- Job: carry the wheels of the right-hand rubber track on a 244 kg slope mower, and pass their load to the chassis side plate.
- Datum: x outboard from the side plate's outer face, y forward, z up from the floor. The track's middle is at x 75.
- Side plate: covers x = 0 from z 96 up at its deepest laps.
- Idler axles, 110 long plus a 1 mm shim at each end, M12 screws: rear at y -322, z 88; front at y 463, z 98, sliding 25 back and 15 forward. Idler radius 64.
- Two roller carriers: pad tops at z 130, M10 threads at x 75, y -117 and 20, 110 and 247.
- Roller wheels, radius 64, axles at y -70 and 200, z 88; rims at x 23 to 47 and 103 to 127.
- Track guide horns pass at x 49 to 101, up to z 46 on the lower run, and round both idlers.
- Load: 700 N up at each roller. Mud and hosing. 300 a year.

The beam has to hold axles from both sides, yet let wheels and horns through. A channel folded from 4 mm S235, open downward, does both with two bends. It is 120 wide, which leaves 112 inside for the 110 axle and its shims. Its flanges reach down to z 50 and straddle the horns.

All openings are laser-cut in the flat. Over each idler the top has a slot 58 wide, 3 more than the horns on each side; both slots run out through the beam's ends. The inner roller wheels rise through slots of 30 x 106. The outer ones need more: there the outer flange is cut away over 146 mm and the top stops at x 99. The inner flange stays whole in height, because it passes the load to the side plate.

The rear axle gets 12.3 mm holes, the front one slots with 40 mm of travel. The outer flange also has a 14 mm hole between the rollers.

The part in build123d (millimetres):

```python
"""Beam right. x from the inner flange, z from the floor."""

import math
from build123d import *

SIDES = (1, -1)  # right, left
UP = (0, 0, 1)
CLEAR = {3: 3.4, 4: 4.5, 5: 5.5, 6: 6.6, 8: 9, 10: 11, 12: 13.5}  # clearance holes
TRACK_X = 410
TRACK_PITCH = 60
TRACK_LINKS = 37
TREAD_H, BAND_T = 14, 10
HORN_GAP = 32
HORN_W = 10
ROLLER_R, ROLLER_W = 64, 24
AXLE_Z = TREAD_H + BAND_T + ROLLER_R
REAR_IDLER_Y, FRONT_IDLER_Z = -322, AXLE_Z + 10
BOGIE_Y, ROLLER_SPAN = 65, 270
ROLLER_YS = (BOGIE_Y - ROLLER_SPAN / 2, BOGIE_Y + ROLLER_SPAN / 2)
CARRIER_HOLES = (-47, 90)  # from the roller's axle
ROLLER_RIM = 28
SPROCKET_Y, SPROCKET_Z, SPROCKET_TEETH = -130, 335, 11
SPROCKET_R = SPROCKET_TEETH * TRACK_PITCH / (2 * math.pi) - BAND_T / 2  # under the band
WALL_X, WALL_T = 330, 5
WALL_OUT = WALL_X + WALL_T
BEAM_W, BEAM_T, BEAM_TOP, BEAM_LOW, BEAM_ENDS = 120, 4, 134, 50, (-354, 497)
TENSION_TRAVEL = 40
TENSION_SLACK = 25
TENSION_LUG_Y = 378


def polar(r, angle, centre=(0, 0)):
    return centre[0] + r * math.cos(math.radians(angle)), centre[1] + r * math.sin(math.radians(angle))


def heading(a, b):
    return math.degrees(math.atan2(b[1] - a[1], b[0] - a[0]))


def outline(corners, plane=Plane.XY):
    """A face from corners (x, y) or (x, y, radius)."""
    face = Face(Wire.make_polygon([c[:2] for c in corners]))
    face = face if face.normal_at().Z > 0 else -face
    for c in corners:
        if len(c) > 2:
            face = face.fillet_2d(c[2], [face.vertices().sort_by_distance((*c[:2], 0))[0]])
    return plane * face


def folded(line, t, plane, r=None):
    """The section of a sheet, t thick, that lies to the left of the line and is bent to the inside radius r."""
    r, points = r or t, [Vector(*p) for p in line]
    ways = [(b - a).normalized() for a, b in zip(points, points[1:])]
    near, far = [], []
    for k, p in enumerate(points):
        before, after = ways[max(k - 1, 0)], ways[min(k, len(ways) - 1)]
        q = p + Vector(UP).cross(before + after) * (t / (1 + before.dot(after)))
        turn = before.cross(after).Z
        near.append((p.X, p.Y, *([r + t * (turn > 0)] if abs(turn) > 1e-6 else [])))
        far.append((q.X, q.Y, *([r + t * (turn < 0)] if abs(turn) > 1e-6 else [])))
    return outline(near + far[::-1], plane)


def holes(plane, d, points, depth=12):
    """Round holes square to the plane, depth to each side of it."""
    with Locations(*[plane.location * Location(p) for p in points]):
        Cylinder(d / 2, 2 * depth, mode=Mode.SUBTRACT)


def track_wheels(front_y):
    """Centre and radius of the track's cord line on each wheel, and the angles between which it lies there."""
    wheels = [((SPROCKET_Y, SPROCKET_Z), SPROCKET_R + BAND_T / 2)] + [(c, ROLLER_R + BAND_T / 2) for c in ((REAR_IDLER_Y, AXLE_Z), (ROLLER_YS[1], AXLE_Z), (front_y, FRONT_IDLER_Z))]
    leaves = [heading(a, b) - math.degrees(math.acos((r - q) / math.dist(a, b))) for (a, r), (b, q) in zip(wheels, wheels[1:] + wheels[:1])]
    return [(c, r, leaves[k - 1] % 360, leaves[k - 1] % 360 + (leaves[k] - leaves[k - 1]) % 360) for k, (c, r) in enumerate(wheels)]


def track_runs(front_y):
    wheels = track_wheels(front_y)
    return [(c, r, on, off, r * math.radians(off - on), math.dist(polar(r, off, c), polar(q, off, d))) for (c, r, on, off), (d, q, _, _) in zip(wheels, wheels[1:] + wheels[:1])]


def taut_idler_y():
    y = BEAM_ENDS[1]
    for _ in range(30):
        y -= (sum(arc + run for *_, arc, run in track_runs(y)) - TRACK_LINKS * TRACK_PITCH) / 2
    return y


FRONT_IDLER_Y = taut_idler_y()
CARRIER_SCREW_YS = [y + s * v for y, s in zip(ROLLER_YS, SIDES) for v in CARRIER_HOLES]

mid, (rear, front), slot = TRACK_X - WALL_OUT, BEAM_ENDS, HORN_GAP + 2 * HORN_W + 6
with BuildPart() as p:
    extrude(folded([(BEAM_W, BEAM_LOW), (BEAM_W, BEAM_TOP), (0, BEAM_TOP), (0, BEAM_LOW)], BEAM_T, Plane.XZ), amount=500, both=True)
    extrude(outline([(rear, BEAM_TOP + 1), (rear, BEAM_LOW, 32), (TENSION_LUG_Y, BEAM_LOW), (front, BEAM_LOW + 8, 36), (front, BEAM_TOP + 1)], Plane.YZ), amount=2 * BEAM_W, both=True, mode=Mode.INTERSECT)
    with BuildSketch(Plane.XY.offset(BEAM_TOP)):
        with Locations((mid, REAR_IDLER_Y), (mid, FRONT_IDLER_Y - TENSION_SLACK)):
            RectangleRounded(slot, 124, 8)
        with Locations((mid, front)):
            Rectangle(slot, 40)
        with Locations(*[(mid - ROLLER_RIM - ROLLER_W / 2, y) for y in ROLLER_YS]):
            RectangleRounded(ROLLER_W + 6, 106, 8)
        with Locations(*[(mid, y) for y in CARRIER_SCREW_YS]):
            Circle(CLEAR[10] / 2)
    extrude(amount=-BEAM_T, mode=Mode.SUBTRACT)
    with BuildSketch():
        with Locations(*[(mid + ROLLER_RIM + 16, y) for y in ROLLER_YS]):
            RectangleRounded(40, 2 * ROLLER_R + 18, 6)
    extrude(amount=BEAM_TOP, mode=Mode.SUBTRACT)
    with BuildSketch(Plane.YZ):
        with Locations((REAR_IDLER_Y, AXLE_Z)):
            Circle(12.3 / 2)
        with Locations((FRONT_IDLER_Y - TENSION_SLACK + TENSION_TRAVEL / 2, FRONT_IDLER_Z)):
            SlotCenterToCenter(TENSION_TRAVEL, 12.3)
    extrude(amount=BEAM_W, mode=Mode.SUBTRACT)
    holes(Plane.YZ.offset(BEAM_W), 14, [(BOGIE_Y, AXLE_Z)])

result = p.part
```
